This piece carries a skateboard's axle and swings to steer it. The datum is on the 9.5 mm kingpin's axis, midway between two 22.5 mm rubber cushions whose near faces are 3 mm apart; z runs along the kingpin toward the road, x toward the board's end. The steel axle, 7.94 mm across, runs along y at x = 23.1, z = 12.7, and bearing cones 14.6 across seat at y = ±28. The pivot liner has a 12.3 bore with a 4 mm floor radius. The socket that holds it opens 28.5 mm from the datum toward +x and the deck, on a line 48 degrees from the kingpin; the bore goes 9.5 below the socket's mouth, and the liner's lip, 17 across, stands 1.2 out of it. The swing is 20.5 degrees each way, until this piece meets the steel cups over the cushions' far ends, which are 25.8 across and have their rims 7.2 mm from the datum. A rider puts 1000 N on the axle, which gives 750 N across the pivot. The maker can't heat-treat light metal; it must supply 40,000 a year, for outdoor use.

The pivot pin passes on the rider's load. It is 12 across, and 750 N acting 7.75 mm from its root gives 34 MPa, against a yield of about 100 for A356 as cast. A root radius of 1.5 eases the notch.

The arm behind the pin is 14 to 16 thick. Gravity die casting suits such sections, with a riser feeding the arm, and the metal is cast straight round the axle, so no fit has to be machined. The die parts on the plane of symmetry.

The axle's housing is 56 long, which puts its ends where the cones seat. It is 19 across in the middle, where the arm joins, and 14.5 at the ends. The ring is 29.5 across with a 3 mm web between the cushions. Its seats start at 22.8 and widen by 6 degrees a side, for the slides that form them. The 15 mm hole lets the ring rock round the kingpin.

The model, in FreeCAD:

```python
"""Hanger."""

from math import radians, sin, tan

import FreeCAD as App
import Part
from FreeCAD import Vector

FOOT_R = 1
TOWER_X, TOWER_H = -28, 19
KINGPIN_TILT, PIVOT_ANGLE = 10, 52  # from upright, and from the deck
LOCK_NUT_H = 5.6
CUSHION_H = 10
SQUEEZE = 0.8  # preload, which the kingpin sets up to 1.5
CAP_T = 1.5
RING_D, RING_H, RING_WEB, RING_HOLE, SEAT_D = 29.5, 7.5, 3, 15, 22.8
AXLE_Z = 45  # above the deck
HOUSING_L, CROWN_D, CROWN_R = 56, 19, 8
HOUSING = ((0, CROWN_D), (11.5, 18), (16.5, 15.5), (HOUSING_L / 2, 14.5))  # y and diameter
ARM = ((22.5, 13, 0, 14, 29), (21.5, 3, 5, 14.5, 26), (21, -4, 15, 14.5, 22),  # x, z, tilt, thickness and width of its sections
       (20, -10.5, 30, 14, 18), (19, -17, 44, 16, 16.5))
NECK = ((0, 0, 6, 28), (11, 2, 14, 28.5), (22, 5, 18, 24))  # x, z, height and width of its sections
ARM_BLEND_R, NECK_BLEND_R, RING_EDGE_R = 2.5, 1.5, 1.5
RELIEF, RELIEF_H, RELIEF_DRAFT, SEAT_DRAFT = (27, 31), 30, 2, 6  # room for the cushion cups, and for a socket on the kingpin
MOUTH = 28.5  # from the ring to the socket, along the steering axis
PIN_D, PIN_L, PIN_R, PIN_ROOT_R, PIN_DEPTH = 12, 13.5, 4, 1.5, 9.5  # pivot pin, and how deep it stands in the socket
AXLE_D = 7.94
FITTED = CUSHION_H - SQUEEZE
CAP_Z = RING_WEB / 2 + FITTED  # from the ring to a cushion cup's floor
STACK = CAP_Z + CAP_T
X, Y, Z = Vector(1, 0, 0), Vector(0, 1, 0), Vector(0, 0, 1)
TOWER = App.Placement(Vector(TOWER_X, 0, TOWER_H), App.Rotation(Y, KINGPIN_TILT))
RING = TOWER * App.Placement(Vector(0, 0, LOCK_NUT_H + STACK), App.Rotation())
PIVOT = App.Placement(Vector(), App.Rotation(Y, PIVOT_ANGLE - 90 - KINGPIN_TILT))  # in the hanger: z up the steering axis
AXLE = RING.inverse().multVec(Vector(0, 0, AXLE_Z))  # in the hanger


def ellipse(center, normal, wide, high):
    """A wire around the center, with its longer diameter, wide, along y."""
    curve = Part.Ellipse(center + Y * (wide / 2), center + normal.cross(Y) * (high / 2), center)
    return Part.Wire(curve.toShape())


def loft(sections):
    """A smooth solid through the wires of the sections."""
    return Part.makeLoft(sections, True, False, False, 8)


def unify(shape):
    """The shape with its split faces and edges joined, those of cones and tori too."""
    joiner = Part.ShapeUpgrade.UnifySameDomain(shape, True, True, True)
    joiner.build()
    return joiner.shape()


def circles(shape):
    """The circular edges of the shape."""
    return [e for e in shape.Edges if isinstance(e.Curve, Part.Circle)]


def blend(body, other, radius):
    """Both bodies in one, with a fillet along the edges where they meet."""
    old = Part.Compound(body.Edges + other.Edges)
    joined = unify(body.fuse(other))
    meeting = []
    for e in joined.Edges:
        middle = e.valueAt((e.FirstParameter + e.LastParameter) / 2)
        if old.distToShape(Part.Vertex(middle))[0] > 1e-3:
            meeting.append(e)
    return joined.makeFillet(radius, meeting)


def cushion_seat():
    """The seat in one side of the ring, and above it the room in which the cushion cup rocks."""
    profile = [Vector(0, 0, 0)]
    for d, start, end in ((RING_HOLE, 0, RING_WEB / 2), (SEAT_D, RING_WEB / 2, RING_H / 2)):
        profile += [
            Vector(d / 2, 0, start),
            Vector(d / 2 + (end - start) * tan(radians(SEAT_DRAFT)), 0, end),
        ]
    profile += [Vector(0, 0, RING_H / 2), profile[0]]
    seat = Part.Face(Part.makePolygon(profile)).revolve(Vector(), Z, 360)
    foot = [e for e in circles(seat) if abs(e.Curve.Radius - SEAT_D / 2) < 1e-4]
    seat = seat.makeFillet(FOOT_R, foot)
    thick, wide = RELIEF
    sections = []
    for z in (0, RELIEF_H):
        growth = 2 * z * tan(radians(RELIEF_DRAFT))
        sections.append(ellipse(Vector(0, 0, RING_H / 2 + z), Z, wide + growth, thick + growth))
    return unify(seat.fuse(loft(sections)))


def axle_housing():
    """The solid housing around the axle, with rounded corners in its outline."""
    crown = [(-y, d / 2) for y, d in HOUSING[:0:-1]] + [(y, d / 2) for y, d in HOUSING]
    points = [AXLE + Vector(0, y, r) for y, r in crown]
    edges = []
    last = points[0]
    for before, corner, after in zip(points, points[1:], points[2:]):
        back = (before - corner).normalize()
        ahead = (after - corner).normalize()
        inward = (back + ahead).normalize()
        half = back.getAngle(ahead) / 2
        start = corner + back * (CROWN_R / tan(half))
        middle = corner + inward * (CROWN_R / sin(half) - CROWN_R)
        end = corner + ahead * (CROWN_R / tan(half))
        edges.append(Part.LineSegment(last, start).toShape())
        edges.append(Part.Arc(start, middle, end).toShape())
        last = end
    edges += Part.makePolygon([
        last,
        points[-1],
        AXLE + Y * (HOUSING_L / 2),
        AXLE - Y * (HOUSING_L / 2),
        points[0],
    ]).Edges
    return Part.Face(Part.Wire(edges)).revolve(AXLE, Y, 360)


def hanger_body():
    """The hanger's outer shape, without seats and axle."""
    # arm, from the housing down to the pivot pin
    arm = loft([
        ellipse(Vector(x, 0, z), App.Rotation(Y, -tilt).multVec(Z), wide, thick)
        for x, z, tilt, thick, wide in ARM
    ])
    pin = cup_form(PIN_D, PIN_L, PIN_R)
    pin.Placement = PIVOT * App.Placement(Vector(0, 0, -MOUTH - PIN_DEPTH), App.Rotation())
    body = blend(arm, pin, PIN_ROOT_R)
    # axle housing, crowned in the middle
    body = blend(body, axle_housing(), ARM_BLEND_R)
    # neck and ring
    neck = loft([ellipse(Vector(x, 0, z), X, wide, high) for x, z, high, wide in NECK])
    body = blend(body, neck, NECK_BLEND_R)
    ring = Part.makeCylinder(RING_D / 2, RING_H, Vector(0, 0, -RING_H / 2))
    ring = ring.makeFillet(RING_EDGE_R, circles(ring))
    return unify(body.fuse(ring))


def cup_form(bore, depth, radius):
    """The room inside a cup whose floor is on z = 0."""
    room = Part.makeCylinder(bore / 2, depth)
    return room.makeFillet(radius, [e for e in circles(room) if e.Curve.Center.z < depth / 2])


seat = cushion_seat()
axle = Part.makeCylinder(AXLE_D / 2, 2 * HOUSING_L, AXLE - Y * HOUSING_L, Y)

result = unify(
    hanger_body()
    .cut(seat)
    .cut(seat.rotated(Vector(), X, 180))
    .cut(axle)
)
Part.show(result)
```
